- A walking chair that rocks too far forward or back lands on a skid and slides on it until it stops. Four a year, one at each lower corner of the chassis.
- It sits on the inner face of an 8 mm aluminium chassis plate.
- The plate has two holes for M6 screws, 30 mm apart on a level line. The skid's sole must lie 22 mm below that line.
- The plate's own edge ends 5 mm above the sole line and must not touch the ground.
- Load: up to half the laden chair on one skid, 1,130 N, on rough paving, with the chair tilted by up to 10 degrees either way.
- It is a wear part: a fitter changes it with hand tools.

A part that slides on paving and gets replaced should be cheap to cut and kind to the ground. I cut it from 8 mm acetal sheet and drill its two holes in a jig.

The outline is two circles of radius 22, 30 mm apart, with straight edges between them: 74 mm long and 44 high. Flat on the ground, the sole bears 1,130/(30 × 8) = 4.7 MPa. When the chair lands tilted, a round end touches first and rides over joints in the paving instead of digging in.

Both 6.6 mm holes lie 22 mm above the sole, which keeps screws and nuts well clear of the ground while the 5 mm of wear below the plate is used up. The shape is the same from left and right, so one part serves all four corners and can be turned end for end when one end has worn, or upside down when the whole sole has.

The end radii are 22 mm because the outline looks the same upside down, and a fitter can't tell which way up it goes. With radii of 20 mm the holes would lie 2 mm above mid-height. A skid fitted the wrong way up would then have its sole only 18 mm below the screws, 1 mm beyond the plate's edge instead of 5, and the aluminium would soon scrape on the paving. At 22 mm the holes are at mid-height, and the sole lies 22 mm below them either way up.

CAD program (CadQuery, mm):

```python
"""Skid. A wear pad on the inside of a chassis side's nose or heel; its sole lies on y = 0"""

import cadquery as cq

SKID_PITCH = 30
SKID_R = 22
SKID_T = 8
SKID_SCREW = 0  # the holes' height above the middle; at 0 the skid fits either way up

ends = (-SKID_PITCH / 2, SKID_PITCH / 2)

result = (
    cq.Workplane("XY", origin=(0, SKID_R, 0))
    .slot2D(SKID_PITCH + 2 * SKID_R, 2 * SKID_R)
    .pushPoints([(x, SKID_SCREW) for x in ends])
    .circle(6.6 / 2)
    .extrude(SKID_T)
)
```
